A link is wanted between a fixed hook and the round collar on top of a lamp shade. Heights are from the collar's top face. The collar is 19 mm across and has two notches in that face, opposite each other, 4.1 mm wide and 2.5 mm deep, their round inner ends centred 6.3 mm from the axis. The hook is 3.8 mm wire with an 8.1 mm inside radius. It lies square to the line of the notches, and its inside bottom is 18.5 mm up. The link has to slip over the hook's tip during assembly and may be up to 30 mm wide. It carries 50 N and is in plain view outdoors. The yearly need is 10,000.

An open oval of 4 mm S235 wire fills the notches with 0.1 mm to spare and is TIG welded there, which closes the link through the collar. Bare S235 would rust outdoors, so link and collar are painted black after welding.

The crown's centre line has a 7.5 mm radius and stands 20.5 mm up, so its underside rests on the hook at 18.5 mm. The sides follow at 15 mm radius. Every inside radius is above one wire diameter, as bending asks. The link is 22.9 mm wide overall and almost 15 mm inside, so there is ample room to guide it over the 3.8 mm hook.

The legs lean inwards by 20° and end straight, 6.8 mm from the axis, on the floors of the notches.

Stress is low. Even if the feet were free to spread, the crown would see 25 × 6.8 / 6.3 mm³ = 27 MPa as a straight bar, and a quarter more, 34 MPa, on the inside of its tight bend. S235 yields at 235 MPa.

The part in FreeCAD (millimetres):

```python
"""Loop."""

import FreeCAD as App
import Part
from FreeCAD import Vector
from math import cos, radians, sin

LOOP_WIRE, LOOP_H = 4, 20.5
LOOP_TOP_R, LOOP_TOP_ARC, LOOP_SIDE_R, LOOP_LEAN = 7.5, 48, 15, 20
NOTCH_H = 2.5
LOOP_FALL = LOOP_TOP_R + (LOOP_SIDE_R - LOOP_TOP_R) * cos(radians(LOOP_TOP_ARC)) + LOOP_SIDE_R * sin(radians(LOOP_LEAN))
LOOP_SIDE_ARC = 90 - LOOP_TOP_ARC + LOOP_LEAN
LOOP_LEG = (LOOP_H + NOTCH_H - LOOP_FALL - LOOP_WIRE / 2 * sin(radians(LOOP_LEAN))) / cos(radians(LOOP_LEAN))

lean = radians(LOOP_LEAN)
top_arc = radians(LOOP_TOP_ARC)
side_mid = radians(LOOP_SIDE_ARC / 2 - LOOP_LEAN)

# centre of the right side arc, then the points down the right half of the link
cx = -(LOOP_SIDE_R - LOOP_TOP_R) * sin(top_arc)
cz = -LOOP_TOP_R - (LOOP_SIDE_R - LOOP_TOP_R) * cos(top_arc)
crown_x, crown_z = LOOP_TOP_R * sin(top_arc), LOOP_TOP_R * (cos(top_arc) - 1)
mid_x, mid_z = cx + LOOP_SIDE_R * cos(side_mid), cz + LOOP_SIDE_R * sin(side_mid)
side_x, side_z = cx + LOOP_SIDE_R * cos(lean), -LOOP_FALL
leg_x, leg_z = side_x - LOOP_LEG * sin(lean), side_z - LOOP_LEG * cos(lean)


def loop_path():
    """The centre line of the open oval link, in the plane XZ, with its crown at the origin."""
    left_leg, right_leg = Vector(-leg_x, 0, leg_z), Vector(leg_x, 0, leg_z)
    left_side, right_side = Vector(-side_x, 0, side_z), Vector(side_x, 0, side_z)
    left_mid, right_mid = Vector(-mid_x, 0, mid_z), Vector(mid_x, 0, mid_z)
    left_crown, right_crown = Vector(-crown_x, 0, crown_z), Vector(crown_x, 0, crown_z)
    return Part.Wire([
        Part.LineSegment(left_leg, left_side).toShape(),
        Part.Arc(left_side, left_mid, left_crown).toShape(),
        Part.Arc(left_crown, Vector(0, 0, 0), right_crown).toShape(),
        Part.Arc(right_crown, right_mid, right_side).toShape(),
        Part.LineSegment(right_side, right_leg).toShape(),
    ])


profile = Part.Wire([Part.makeCircle(LOOP_WIRE / 2, Vector(-leg_x, 0, leg_z), Vector(-sin(lean), 0, cos(lean)))])
result = loop_path().makePipeShell([profile], True, False)
Part.show(result)
```
